Each side of a pool robot runs on an endless track over two equal wheels with axles 214 mm apart. The wheels have 42 teeth, 3.8 mm wide, that end at a radius of 72.5 mm with roots at 68.3 mm. Between the wheels' inner flange and the side cover there is 33.5 mm of width. The brush reaches 80.7 mm below the axles, and the track should put the floor at about that level. Only the front wheel is driven; grip limits the pull to about 4 N. It must hold on wet tile, concrete and liner in chlorinated water, and be fitted by hand with no tensioner. At two per robot, 60,000 a year are needed.

With no tensioner, the track's own stretch must keep it on. I press an endless EPDM loop, 33 mm wide with a band 5.5 mm thick, moulded 1.4 % short. At a modulus near 5 MPa that gives 0.014 x 5 x 33 x 5.5 = 13 N in each run, so a 4 N pull never lets the slack side go loose, and hands can still stretch it on.

Inside are 80 teeth at one even pitch all round, so they meet the wheels alike on curve and straight. They are 3 mm high in grooves about 4 mm deep, and taper from about 6 to 4.8 mm, so they slip in freely.

Outside are 48 cross ribs, 3.4 mm wide and 3 mm high. Stretched on, they reach 72.5 + 5.5 + 3 = 81 mm from the axle, 0.3 mm beyond the brush tips. Their ends are rounded by 2.8 mm.

The model, in CadQuery:

```python
"""Track."""

import math
import cadquery as cq

AXLE_Z = 80
TRACK_WIDTH = 33
TRACK_R, TREAD_WIDTH, TREADS = 77, 3.4, 48
BAND_THICK, LUG_HEIGHT, WHEEL_TEETH, LUGS_A_RUN = 5.5, 3, 42, 19
LOOP_R, BAND_R, LUG_R = TRACK_R - BAND_THICK, TRACK_R - BAND_THICK / 2, TRACK_R - BAND_THICK - LUG_HEIGHT
LOOP_Y = LUGS_A_RUN * math.pi * BAND_R / WHEEL_TEETH  # the loop as moulded, with one pitch all round


def around_loop(count, shift):
    """Places evenly spaced along the middle of the band, each with +x pointing outward and its wheel's axis or its run's middle line as origin."""
    run, pitch = 2 * LOOP_Y, (4 * LOOP_Y + 2 * math.pi * BAND_R) / count
    return [cq.Location((0, 0, 0), (0, 0, 1), turn)
            * cq.Location((0, min(way, run) - LOOP_Y, 0), (0, 0, 1), math.degrees(max(way - run, 0) / BAND_R))
            for turn in (0, 180) for way in (pitch * (k + shift) for k in range(count // 2))]


def place(part, locations):
    """Copies of a part at the given places."""
    return cq.Workplane().newObject([part.val().moved(loc) for loc in locations])


def make_track():
    tread = (
        cq.Workplane(origin=(TRACK_R - 1, 0, 0))
        .box(AXLE_Z - TRACK_R + 1, TREAD_WIDTH, TRACK_WIDTH, centered=(False, True, False))
        .edges("|Y and >X").fillet(2.8)
    )
    lug = (
        cq.Workplane()
        .polyline([(LUG_R, -2.4), (LOOP_R + 0.5, -3.1), (LOOP_R + 0.5, 3.1), (LUG_R, 2.4)]).close()
        .extrude(TRACK_WIDTH)
    )
    inside = cq.Workplane().slot2D(2 * LOOP_Y + 2 * LOOP_R, 2 * LOOP_R, 90).extrude(TRACK_WIDTH)
    return (
        cq.Workplane()
        .slot2D(2 * LOOP_Y + 2 * TRACK_R, 2 * TRACK_R, 90).extrude(TRACK_WIDTH)
        .cut(inside)
        .union(place(lug, around_loop(2 * LUGS_A_RUN + WHEEL_TEETH, 0.5)))
        .union(place(tread, around_loop(TREADS, 0)))
    )


result = make_track()
```
